A laser rangefinder on a household robot is spun by a round belt from a small motor beside it. We need the motor's pulley, 300,000 a year.

Measured from the motor's mounting face:
- the shaft is smooth steel, 2.0 mm, and ends at 9 mm;
- two screw heads, centred 8 mm from the shaft and 4 mm across, reach up to 3.6 mm;
- the belt is a 1.5 mm rubber ring running at 6.5 mm.

The belt also wraps a drum of 59.2 mm, whose axis is 50 mm away. The motor turns at 1,800 rpm and the drum should turn at about 310. The pulley passes 2 mN m at start. It must not slip on the shaft or wobble, because speed ripple blurs the map.

The ratio gives the groove. The belt's centre runs at 30.35 mm on the drum, so it needs 30.35 × 310 / 1,800 = 5.2 mm here: a groove 9 mm across at its bottom. Flanges of 12 mm are 1.5 mm higher, so the belt lies fully sunk between them. The groove is 2 mm wide.

The shaft is smooth and only 2 mm thick, so a moulded pulley pressed onto it could creep. I bond a metal one instead. Retaining compound cures well on brass, and a bore of 2.05 mm leaves room for it. Over 5 mm of length the bond has 31 mm², and 2 mN m loads it with less than 0.1 MPa.

With the belt at 6.5 mm, a 5 mm pulley spans 4 to 9 mm: just above the screw heads and flush with the shaft's end. It is turned from free-cutting C360 bar, groove and bore in one set-up, so they run true to each other. The two outer rims are chamfered 0.3 mm; the edges of groove and bore stay square and are only deburred.

The part in FreeCAD (millimetres):

```python
"""Belt pulley. Its origin is in the middle of its end toward the motor, 4 mm from the motor's mounting face; z points away from the motor."""

import FreeCAD as App
import Part
from FreeCAD import Vector

PULLEY_D = 9
PULLEY_L, PULLEY_OUT, PULLEY_GROOVE, PULLEY_BORE = 5, 12, 2, 2.05  # the bore leaves room for retaining compound


def ring(outside, inside, z0, z1):
    base = Vector(0, 0, z0)
    return Part.makeCylinder(outside / 2, z1 - z0, base).cut(Part.makeCylinder(inside / 2, z1 - z0, base))


def make_belt_pulley():
    pulley = Part.makeCylinder(PULLEY_OUT / 2, PULLEY_L)
    pulley = pulley.makeChamfer(0.3, [e for e in pulley.Edges if isinstance(e.Curve, Part.Circle)])
    pulley = pulley.cut(ring(PULLEY_OUT + 1, PULLEY_D, (PULLEY_L - PULLEY_GROOVE) / 2, (PULLEY_L + PULLEY_GROOVE) / 2))
    return pulley.cut(Part.makeCylinder(PULLEY_BORE / 2, PULLEY_L))


result = make_belt_pulley()
Part.show(result)
```
